Two wing rockers swing on one upright pin at each side of a flapping-wing robot. The pin also carries the top of the rod along the wing roots, by a ball joint that a rubber cup snaps onto.

Heights are from the top of the gear frame. The pin is held in a plastic boss from −9.7 to 3, bored 2.98 mm. The rockers, with bronze bushes of 3.04 mm bore, fill the height from 3.1 to 16.9. The cup needs a 2.8 mm ball centred at −12.6 and room for its lip above it.

The rockers load the pin with 80 N sideways at height 10, reversing at up to 20 Hz, and pull it upwards with the wings' lift, about 1 N. The rockers must come off for service. Quantity: 400 a year.

The bushes need a hard, smooth 3 mm journal, so I start from hardened, ground shafting and keep its skin as the running face. Only the ends and grooves are turned.

Bending is greatest at the boss's mouth: 80 N x 7 mm = 560 N·mm, which gives 211 MPa in a 3 mm section. Both grooves lie outside that stretch.

The pin presses into the boss with 0.02 mm interference. An E-clip in a 2.3 mm groove just under the boss stops it at the right height and takes the lift. A second groove, starting at 17.0, holds the clip that keeps the rockers on, 0.1 mm clear of them, and lets them off.

Below the boss the pin narrows to a 1.5 mm neck and ends in the 2.8 mm ball. The neck gives the cup's lip somewhere to close. The top end is chamfered to enter the boss and bushes.

The part in CadQuery (millimetres):

```python
"""Hinge pin. Origin level with the frame's top. A clip under the boss stops it and takes the lift; the wing root hangs on its ball."""

import cadquery as cq

EDGE_Z = 235
FRAME_Z = 225
LEAD_IN = 0.3
HINGE_PIN_D = 3
SHAFT_TIP = 1.5
FLANGE_T = 0.4
END_PLAY = 0.1
HINGE_CLIP = dict(groove=2.3, slot=0.7, thick=0.6, d=6, mouth=1.94)  # DIN 6799 2.3
HINGE_BOSS_Z = -9.7
ROCKER_HUB_Z = (-6.5, -0.5)
BALL_D, BALL_Z, NECK_D, NECK_Z = 2.8, -12.6, 1.5, -11  # the hinge pin's lower end
HINGE_CLIP_Z = EDGE_Z - FRAME_Z - ROCKER_HUB_Z[0] + FLANGE_T + END_PLAY


def post(d, z0, z1):
    return cq.Workplane("XY", origin=(0, 0, z0)).circle(d / 2).extrude(z1 - z0)


def groove(z, clip):
    """The ring to cut for that E-clip's groove above z."""
    return (
        cq.Workplane("XY", origin=(0, 0, z))
        .circle(HINGE_PIN_D)
        .circle(clip["groove"] / 2)
        .extrude(clip["slot"])
    )


result = (
    post(HINGE_PIN_D, NECK_Z, HINGE_CLIP_Z + SHAFT_TIP)
    .faces(">Z")
    .edges()
    .chamfer(LEAD_IN)
    .cut(groove(HINGE_CLIP_Z, HINGE_CLIP))
    .cut(groove(HINGE_BOSS_Z - HINGE_CLIP["thick"], HINGE_CLIP))
    .union(post(NECK_D, BALL_Z, NECK_Z))
    .union(cq.Workplane("XY", origin=(0, 0, BALL_Z)).sphere(BALL_D / 2))
)
```
